A spring band in a wearable arm support runs over small rollers, and this part is the axle that carries one of them on a metal plate 6 or 7 mm thick. The roller is 14 mm wide with an 8 × 14 × 4 mm ball bearing in each end; it starts 5 mm above the plate, and only the bearings' inner rings, 10 mm across, may be touched. The band pulls with up to 320 N at the roller's middle, 12 mm above the plate. At some places a plastic cover is screwed to the axle's free end; 3,000 are needed a year.

320 N at 12 mm tries to tip the axle off its plate with 3.8 N m. A 14 mm collar gives the foot a 7 mm lever, so the screw below has to hold about 550 N, which an M4 does easily.

The collar ends 0.5 mm below the roller, and a 10 mm step fills the gap, so only the inner ring is touched. The journal is just under 8 mm, a slip fit for assembly, and stands 0.2 mm beyond the roller. Where it meets the step the band bends it with 320 × 7 = 2,240 N mm, or about 48 MPa round the M4 bore. I turn it from 7075 bar and anodise it. A 10 µm film adds about 0.01 mm to the diameter, so the journal is turned to 7.98 mm and ends at the 7.99 mm drawn.

Each end has a blind thread, M4 at the foot and M3 at the top. With their drill points they take up 18.5 mm of the 19.2 mm length, so neither can be much deeper.

The model, in build123d:

```python
"""Roller pin. Its foot stands on the plate's face at z = 5."""

from build123d import *

SLEEVE_D = 12
LEG_OUT = 5
BAND_Z = 17
ROLLER_W = 14
AXLE_D = 8
BEARING_RINGS = (10, 12.6)
ROLLER_PLAY, ROLLER_GAP, COLLAR_D, ROLLER_PIN_THREADS = 0.2, 0.5, 14, (7.2, 6)  # only the inner rings are held
ROLLER_Z = BAND_Z - ROLLER_W / 2
ROLLER_PIN_TOP = ROLLER_Z + ROLLER_W + ROLLER_PLAY
PITCH = {3: 0.5, 4: 0.7, SLEEVE_D: 1}


def half_section(points):
    """The section of a turned piece through (radius, z)."""
    return Face(Wire.make_polygon([(r, 0, z) for r, z in points]))


def blind_thread(d, depth):
    """A tapped hole below z = 0, drilled three pitches deeper."""
    core, floor = (d - PITCH[d]) / 2, -depth - 3 * PITCH[d]
    return Solid.revolve(half_section([(0, 0), (d / 2, 0), (d / 2, -depth), (core, -depth), (core, floor), (0, floor - 0.6 * core)]), 360, Axis.Z)


FLIP = Rot(180, 0, 0)

r, collar, ring, step = AXLE_D / 2 - 0.005, COLLAR_D / 2, BEARING_RINGS[0] / 2, ROLLER_Z - ROLLER_GAP  # 8 g6, as the outer rings turn
with BuildPart() as pin:
    revolve(half_section([(0, LEG_OUT), (collar, LEG_OUT), (collar, step - 0.5), (collar - 0.5, step), (ring, step), (ring, ROLLER_Z), (r, ROLLER_Z),
                          (r, ROLLER_PIN_TOP - 0.4), (r - 0.4, ROLLER_PIN_TOP), (0, ROLLER_PIN_TOP)]))
    for end, d, depth in zip((Pos(0, 0, LEG_OUT) * FLIP, Pos(0, 0, ROLLER_PIN_TOP)), (4, 3), ROLLER_PIN_THREADS):
        add(end * blind_thread(d, depth), mode=Mode.SUBTRACT)

result = pin.part
```
